Behind this window, LED dots draw a robot's eyes and mouth. Unlit, the face should look plain black. Datum: head's middle (x), floor (z), neck axis (y, forward).

- Opening in the head shell, right half, as x, z, corner radius: 15, 1489, 14; 34, 1513, 10; 77, 1497, 22; 75, 1420, 150; 55, 1345, 60; 20, 1326, 45. The left half mirrors it.
- Head's outer surface: rounded ovals (exponent 2.3 at the lowest level, rising to 2.6 from 1385 up), smooth between these levels, given as z: half-width, depth, centre y. 1324: 33, 17, 56. 1334: 47, 29, 49. 1356: 64, 49, 36. 1385: 75, 67, 24. 1417: 83, 81, 15. 1444: 90, 91, 8. 1484: 94, 97, 4. 1529: 95, 97, 0.
- A black mask lies 3.2 mm inside that surface and can carry the window. It reaches 2 mm past the opening at the top and ends 1 mm above its lower edge. At the sides it stops at y = 60, which near z 1410 is about 1.5 mm inside the opening's edge.
- Guests may touch it; it is wiped daily.
- 60 a year.

The window must pass LED light yet hide the mask when the LEDs are off. Clear material with a smoke tint does both.

The face curves in both directions. A formed sheet would need its own tool and a trimmed edge, which 60 pieces a year hardly repay. I print it in clear resin, sand it smooth and spray on the tint.

The wall is an even 2 mm. With 0.2 mm of glue on the mask, its outside lies 1 mm below the head's surface, so the shell's edge takes the knocks and the window's edge is sheltered. All round, 0.4 mm is left to the opening, which allows for the tolerances of two printed parts and for paint.

It has no holes or clips, since resin cracks easily at such places. The mask's rim carries it in glue, and a scratched window has to be cut off and replaced.

At the sides the mask stops too soon: a strip of window over 1 mm wide has neither black nor glue behind it, so the unlit face is not plain black there. Along the lower edge the same is true of a strip 0.6 mm high. So I ask the mask's designer to run its sides back to y = 52 instead of 60, which takes them more than 1 mm past the opening, and to drop its lower edge from z = 1327 to 1325, which is 1 mm past it. Black then lies behind the window right to its edge, and the window itself keeps its shape. A mask that still ends at y = 60 and z = 1327 would leave both strips showing.

CAD program (CadQuery, mm):

```python
"""Visor. The datum is the brief's, but forward is -y here."""

import math
import cadquery as cq


def polar(radius, degrees):
    return radius * math.cos(math.radians(degrees)), radius * math.sin(math.radians(degrees))


QUARTER = 12  # points to a quarter of a section
HEAD_WALL = 3
VISOR_WALL = 2


def row(z, half, front, back, n=2.5, y=0):
    """One level of a body: half its width, its depth before and behind y, and fullness n."""
    return z, half, front, back, n, y


HEAD = (row(1319, 16, 7, 8, 2.2, y=-62), row(1324, 33, 17, 19, 2.3, y=-56), row(1334, 47, 29, 33, 2.4, y=-49), row(1356, 64, 49, 58, 2.5, y=-36), row(1385, 75, 67, 77, 2.6, y=-24), row(1417, 83, 81, 89, 2.6, y=-15), row(1444, 90, 91, 96, 2.6, y=-8),
        row(1484, 94, 97, 103, 2.6, y=-4), row(1529, 95, 97, 106, 2.6), row(1558, 92, 90, 101, 2.6), row(1576, 85, 79, 91, 2.6), row(1589, 67, 61, 72, 2.5), row(1597, 40, 36, 43, 2.3), row(1600, 14, 13, 15, 2.2))
VISOR = [(15, 1489, 14), (34, 1513, 10), (77, 1497, 22), (75, 1420, 150), (55, 1345, 60), (20, 1326, 45)]


def rounded(plane, points):
    """The closed outline on the workplane within corners (x, y, radius)."""
    runs = []
    for a, b, c in zip(points[-1:] + points[:-1], points, points[1:] + points[:1]):
        tip, radius = cq.Vector(b[0], b[1]), b[2]
        u, v = [(cq.Vector(p[0], p[1]) - tip).normalized() for p in (a, c)]
        half = u.getAngle(v) / 2
        reach = radius / math.tan(half)
        runs.append((tip + u * reach, tip + (u + v).normalized() * (radius / math.sin(half) - radius), tip + v * reach))
    start, middle, end = runs[0]
    sketch = plane.moveTo(start.x, start.y).threePointArc((middle.x, middle.y), (end.x, end.y))
    for start, middle, end in runs[1:]:
        sketch = sketch.lineTo(start.x, start.y).threePointArc((middle.x, middle.y), (end.x, end.y))
    return sketch.close()


def levels(rows, step):
    """Rows at even steps, on curves that pass through the given ones and never overshoot them."""
    runs = [math.hypot(b[0] - a[0], max(abs(b[i] - a[i]) for i in (1, 2, 3))) for a, b in zip(rows, rows[1:])]
    rates = [[(v - u) / h for u, v in zip(a, b)] for a, b, h in zip(rows, rows[1:], runs)]
    slopes = [rates[0], *([2 * p * q / (p + q) if p * q > 0 else 0 for p, q in zip(a, b)] for a, b in zip(rates, rates[1:])), rates[-1]]
    starts, out = [sum(runs[:k]) for k in range(len(runs) + 1)], []
    count = min(max(round(starts[-1] / step), 5), 36)
    for i in range(count + 1):
        s = i * starts[-1] / count
        k = max(j for j in range(len(runs)) if starts[j] <= s)
        t, h = (s - starts[k]) / runs[k], runs[k]
        out.append([(1 + 2 * t) * (1 - t) ** 2 * a + t * (1 - t) ** 2 * h * p + t * t * (3 - 2 * t) * b + t * t * (t - 1) * h * q for a, b, p, q in zip(rows[k], rows[k + 1], slopes[k], slopes[k + 1])])
    return out


def quarter(half, depth, n, count):
    """Points on a quarter of a rounded section, from its side toward its middle."""
    ways = [polar(1, 90 * k / count) for k in range(count + 1)]
    return [(half * c / r, depth * s / r) for c, s in ways for r in [(abs(c) ** n + abs(s) ** n) ** (1 / n)]]


def section(level):
    """Points round one level, anticlockwise."""
    z, half, front, back, n, y = level
    rear = quarter(half, back, n, QUARTER)
    fore = quarter(half, front, n, QUARTER)
    arc = [(u, -v) for u, v in fore[::-1]] + rear[1:]
    points = arc + [(-u, v) for u, v in arc[-2:0:-1]]
    return [cq.Vector(u, y + v, z) for u, v in points]


def wire_through(points):
    edge = cq.Edge.makeSpline(points, periodic=True, parameters=list(range(len(points) + 1)))
    return cq.Wire.assembleEdges([edge])


def body(rows, wall, step=12):
    """The smooth solid that lies a wall inside the rows, and stops a wall short of both ends."""
    grid = [section(level) for level in levels(rows, step)]
    rings = []
    for i, ring in enumerate(grid):
        below, above = grid[max(i - 1, 0)], grid[min(i + 1, len(grid) - 1)]
        ways = [(q - p).normalized() for p, q in zip(ring, ring[1:] + ring[:1])]
        ways = [ways[-1], *ways]
        rings.append([p - (ways[j] + ways[j + 1]).cross(above[j] - below[j]).normalized() * wall for j, p in enumerate(ring)])
    for end, way in ((0, 1), (-1, -1)):
        level = grid[end][0].z + way * wall
        rings[end] = [cq.Vector(p.x, p.y, level) for p in rings[end]]
    return cq.Solid.makeLoft([wire_through(ring) for ring in rings])


def head_room(wall):
    return cq.Workplane(obj=body(HEAD, wall))


outline = VISOR + [(-x, z, radius) for x, z, radius in VISOR[::-1]]
front = rounded(cq.Workplane("XZ").workplane(offset=55), outline).offset2D(-0.4).extrude(200 - 55)

result = head_room(HEAD_WALL - VISOR_WALL).intersect(front).cut(head_room(HEAD_WALL))
```
